Please design the door that closes the battery hatch in the robot's side and serves as the front of the battery drawer.

Heights are from the chassis underside, widths from the hatch's middle. The hatch is 166 mm wide and runs from 10 to 132 mm up. The wall round it is flat from 4 mm up. M5 nuts sit in the wall at ±90 mm, 26 and 118 mm up. Foam, 2 mm thick when squeezed, lies between wall and door.

The steel drawer, 162 mm wide, is welded to the door's back from 14 to 37.5 mm up. A bow handle with M5 threads 120 mm apart sits 55 mm up. The pack's 20 mm charging socket comes through at 100 mm up, in a grommet for a 25 mm hole.

Drawer and pack weigh 9 kg, and hirers tug at the handle with 200 N. The door must pass between two tyres 200 mm apart. It sees rain and mud. 100 a year.

A flat plate does everything here, so the door is 2 mm S235, laser cut, tumbled to take the edge off where hands go, and powder coated after it is welded to the drawer.

It is 194 mm wide, which covers the hatch by 14 mm a side for foam and screws, and leaves 3 mm to each tyre. That is tight, but a narrower door would bring the screw holes too near its edge. The lower edge sits 4 mm above the chassis underside, exactly where the wall becomes flat, and so laps the hatch by 6 mm. The top laps it by 8 mm. The corners have an 8 mm radius.

Four 5.5 mm holes match the wall's nuts. Two more take the handle's screws from behind, so their heads lie inside. The 25 mm hole lets the pack charge with the door shut.

The part in CadQuery (millimetres):

```python
"""Door. y is the height above the ground, which lies 60 mm below the chassis underside; z points outward from the foam."""

import cadquery as cq

THIN = 2
CLEAR = {1.6: 1.8, 3: 3.4, 4: 4.5, 5: 5.5, 6: 6.6, 8: 9}
DOOR_W, DOOR_Z = 194, (64, 200)
DOOR_BOLTS = [(s * 90, z) for z in (86, 178) for s in (1, -1)]
HANDLE_Z = 115
HANDLE_L = 120
HANDLE_BOLTS = [(s * HANDLE_L / 2, HANDLE_Z) for s in (1, -1)]
CHARGE_Z = 160
CHARGE_GROMMET = (25, 19)

door = (
    cq.Workplane("XY")
    .center(0, sum(DOOR_Z) / 2)
    .rect(DOOR_W, DOOR_Z[1] - DOOR_Z[0])
    .extrude(THIN)
    .edges("|Z")
    .fillet(8)
)
bolts = cq.Workplane("XY").pushPoints(DOOR_BOLTS + HANDLE_BOLTS).circle(CLEAR[5] / 2).extrude(THIN)
grommet = cq.Workplane("XY").center(0, CHARGE_Z).circle(CHARGE_GROMMET[0] / 2).extrude(THIN)

result = door.cut(bolts).cut(grommet)
```
